Insulate the coil ends at both faces of a wound stator, with one part for both. Heights are from the core's face.

The core has twelve teeth, 4 mm wide, whose slots end 23 mm from the axis. Slot papers stand out 2 mm. The coils lie between 16.6 and 22.7 mm radius and must stay clear of a rotor of 14.3 mm radius. Four 1.6 mm holes lie at 24 mm radius, behind the teeth at 45, 135, 225 and 315 degrees. At the rear, each coil's two ends are wrapped on 0.8 mm pins at 23.95 mm radius, 5 degrees either side of the tooth, and a ring-shaped circuit board lies over them and must be clocked.

At the front a 51 mm bore surrounds the part; screw heads stand 5.7 mm away inside 23 mm radius, and a plate 7.3 mm away. At the rear an aluminium boss of up to 15.3 mm radius stands inside the part, right down to the core. The supply is 200 V. 6,000 a year.

It has to insulate, resist flame and hold pins while wire is pulled round them: glass-filled PA6 of grade V0, moulded in a tool whose halves part on the core's face.

A ring wall of 49.8 mm, 5.4 mm high, stands behind the coils and carries pins and board. On each tooth a saddle 2 mm high matches the paper, so wire crosses from one to the other without a step. At 15.5 mm radius a guard rises on each tooth and keeps the turns off the rotor.

Notches 7 mm wide and 1 mm deep lower the wall at each pair of pins, so the wrapped ends lie below the board. The pins sit in holes 2.2 mm deep. Four 1.5 mm studs locate the part on the core, and one 0.9 mm peg clocks the board. The front part simply leaves its pin holes empty.

The peg stands at 24.35 mm radius, wholly on the wall. A 1 mm peg at 24.3 mm would overhang the wall's inner corner by 0.07 mm, an undercut that this tool can't draw.

CAD program (FreeCAD, mm):

```python
"""Stator insulator."""

import math
import FreeCAD as App
import Part
from FreeCAD import Vector

SLOTS = 12
TOOTH_W = 4
TOOTH_ROOT = 23
TOOTH_ANGLES = [(k + 0.5) * 360 / SLOTS for k in range(SLOTS)]
CUFF = 2
INSULATOR_D, INSULATOR_H, GUARD_R = 49.8, 5.4, 15.5
STUD_R = 24
STUD_D = 1.5
STUD_L = 2
STUD_ANGLES = [45, 135, 225, 315]
PEG_R, PEG_D, PEG_H, PEG_ANGLE = 24.35, 0.9, 1.4, 90                                         # it clocks the board, and stands wholly on the wall
COIL_FROM = 16.6
PIN_R = 23.95
PIN_ANGLE = 5
PIN_D = 0.8
PIN_DEPTH = 2.2
WRAP_W, WRAP_H = 7, 1                     # the notch in which the winder wraps a coil's two ends round their pins
PIN_ANGLES = [a + side * PIN_ANGLE for a in TOOTH_ANGLES for side in (-1, 1)]
DRAFT = 1


def polar(r, degrees):
    return (r * math.cos(math.radians(degrees)), r * math.sin(math.radians(degrees)))


def polygon(apothem, z):
    r = apothem / math.cos(math.pi / SLOTS)
    return Part.makePolygon([Vector(*polar(r, k % SLOTS * 360 / SLOTS), z) for k in range(SLOTS + 1)])


def rectangle(x0, x1, width, z):
    y = width / 2
    return Part.makePolygon([Vector(x0, -y, z), Vector(x1, -y, z), Vector(x1, y, z),
                             Vector(x0, y, z), Vector(x0, -y, z)])


def on_teeth(shape):
    return [shape.rotated(Vector(0, 0, 0), Vector(0, 0, 1), a) for a in TOOTH_ANGLES]


floor = INSULATOR_H - WRAP_H

# outer wall, which carries the pins and the board
slope = INSULATOR_H * math.tan(math.radians(0.6))
wall = Part.makeCone(INSULATOR_D / 2, INSULATOR_D / 2 - slope, INSULATOR_H)
opening = Part.makeLoft([polygon(TOOTH_ROOT, 0), polygon(TOOTH_ROOT + slope, INSULATOR_H)], True, True)
notch = Part.makeBox(4, WRAP_W, WRAP_H, Vector(PIN_R - 2, -WRAP_W / 2, floor))
insulator = wall.cut(opening).cut(on_teeth(notch))

# a saddle on each tooth, as high as the paper's cuff
saddle = Part.makeBox(TOOTH_ROOT + 0.5 - GUARD_R, TOOTH_W, CUFF, Vector(GUARD_R, -TOOTH_W / 2, 0))
insulator = insulator.fuse(on_teeth(saddle)).removeSplitter()

# guards that keep the wire out of the bore
inset = (floor - CUFF) * math.tan(math.radians(DRAFT))
guard = Part.makeLoft([
    rectangle(GUARD_R, COIL_FROM - 0.05, TOOTH_W, CUFF),
    rectangle(GUARD_R + inset, COIL_FROM - 0.05 - inset, TOOTH_W - 2 * inset, floor),
], True, True)
insulator = insulator.fuse(on_teeth(guard)).removeSplitter()

pins = [Part.makeCylinder(PIN_D / 2, PIN_DEPTH, Vector(*polar(PIN_R, a), floor - PIN_DEPTH)) for a in PIN_ANGLES]
insulator = insulator.cut(pins)

studs = [Part.makeCone(STUD_D / 2 - 0.1, STUD_D / 2, STUD_L, Vector(*polar(STUD_R, a), -STUD_L)) for a in STUD_ANGLES]
peg = Part.makeCone(PEG_D / 2, PEG_D / 2 - 0.05, PEG_H, Vector(*polar(PEG_R, PEG_ANGLE), INSULATOR_H))

result = insulator.fuse(studs + [peg]).removeSplitter()
Part.show(result)
```
